- Takes 8 W out of a drone's tracking computer.
- Datum: centre of the computer's top face; x across, y along the air's way, z up.
- Computer: 56 × 56 mm face, with M3 threads 5 mm deep at x = ±25, y = 0.
- Air: a 40 mm fan blows down from above; the air leaves at the front end, along y.
- Duct: stands on this part, bedded in silicone, and closes the air's way round it. Inside it is 41.6 mm wide and 46 mm long, with its ceiling 15.5 mm above the computer. Two ears of the duct lie over the M3 threads and share their screws.
- Rain can come in with the air.
- Yearly need: 600.

Air that turns from downward to forward wants straight fins along y, which makes the part one constant section. I saw it from a 6063-T6 extrusion: at 44 mm each and 3 mm for each saw cut, a year takes 28 m of profile, and only two holes are drilled.

- **Base:** 56 mm wide and 2.5 mm thick. It covers the computer's width and leaves a flat shoulder at each side for the duct's walls, its ears and the two 3.4 mm holes. Both holes lie outside the duct's walls, whose silicone keeps the rain off the computer.
- **Fins:** eight at 5.2 mm pitch, 11.5 mm tall, tapering from 1.6 to 1.1 mm. The comb is 38 mm wide, so it clears the duct by 1.8 mm each side. The whole part is 14 mm high, 1.5 mm under the ceiling.
- **Heat:** the fins' sides give 8 × 2 × 11.5 × 44 = 8,100 mm². With an assumed 25 W/m²K that is a rise of about 40 K, to be tested with the fan in place. Heat-conducting paste goes under the base: dry, an air gap of 0.1 mm there would add about 12 K.

The part in FreeCAD (millimetres):

```python
"""Heat sink."""

import FreeCAD as App
import Part
from FreeCAD import Vector

M3_FREE = 3.4

SINK_W, SINK_L, SINK_H, SINK_BASE, SINK_FINS, SINK_PITCH, SINK_SCREWS = 56, 44, 14, 2.5, 8, 5.2, [(25, 0), (-25, 0)]


def sink_section():
    fins = [(k - (SINK_FINS - 1) / 2) * SINK_PITCH for k in reversed(range(SINK_FINS))]
    comb = [p for x in fins for p in ((x + 0.8, SINK_BASE), (x + 0.55, SINK_H), (x - 0.55, SINK_H), (x - 0.8, SINK_BASE))]
    return [(-SINK_W / 2, 0), (SINK_W / 2, 0), (SINK_W / 2, SINK_BASE), *comb, (-SINK_W / 2, SINK_BASE)]


def make_heat_sink():
    points = [Vector(x, -SINK_L / 2, z) for x, z in sink_section()]
    profile = Part.Face(Part.makePolygon([*points, points[0]]))
    sink = profile.extrude(Vector(0, SINK_L, 0))
    holes = [Part.makeCylinder(M3_FREE / 2, SINK_BASE + 2, Vector(x, y, -1)) for x, y in SINK_SCREWS]
    return sink.cut(holes)


result = make_heat_sink()
Part.show(result)
```
